- A short journal that lets one side of a robot's lower arm turn on the crank beside it.
- Datum: the crank's milled face. Behind it is a through bore of 50, 26 long, with a reducer's spigot 1 beyond its end.
- A sealed ball bearing, 70 x 125 x 24, sits in the lower arm with its near face 8 from the datum. The outer ring can slide, so the journal must hold the inner one. The inner ring is 93 outside.
- Load: 15 kN across the axis, half the greatest pull of the 400 mm crank's rod (12 kN m / 0.4 m / 2).
- It swings to and fro through 131° and passes no torque.
- 60 a year.

Since no torque passes, a press fit alone can hold the stub, without key or screw. The spigot is 50.06 and 25 long, so it stops 1 short of the bore's end, clear of the reducer, and the collar seats on the crank's face.

The collar is 82 across and 8 thick. Its thickness sets the bearing's distance from the crank. Its diameter supports the inner ring and stays well inside that ring's 93. The journal beyond is 70, ground 0.014 over size for a light press fit, and as long as the bearing is wide.

The load acts 20 from the crank's face: 15 kN x 0.02 m = 300 N m. Over the 50 mm spigot's 12,270 mm³ that is 24 MPa, reversing.

I turn it from 42CrMo4 bar, which keeps a ground journal and a press fit well, and blacken it.

CAD program (CadQuery, mm):

```python
"""Crank stub. z = 0 is the lower arm's middle plane; the crank's milled face lies at z = -116, with the spigot below it and the journal above."""

import cadquery as cq

LEAD_IN = 0.8
PRESS = 0.06
K6 = 0.014
STUB_BEARING = (70, 125, 24)
LOWER_HALF = 110
STUB_FACE = 2 - LOWER_HALF
CRANK_WEB = (-150, -114)

start = CRANK_WEB[1] - 27
web_face = CRANK_WEB[1] - 2

spigot = (
    cq.Workplane("XY", origin=(0, 0, start))
    .circle((50 + PRESS) / 2)
    .extrude(web_face - start)
    .faces("<Z").edges().chamfer(LEAD_IN)
)

collar = (
    cq.Workplane("XY", origin=(0, 0, web_face))
    .circle(82 / 2)
    .extrude(STUB_FACE - web_face)
    .edges("%CIRCLE").chamfer(LEAD_IN)
)

journal = (
    cq.Workplane("XY", origin=(0, 0, STUB_FACE))
    .circle((STUB_BEARING[0] + K6) / 2)
    .extrude(STUB_BEARING[2])
    .faces(">Z").edges().chamfer(LEAD_IN)
)

result = spigot.union(collar).union(journal)
```
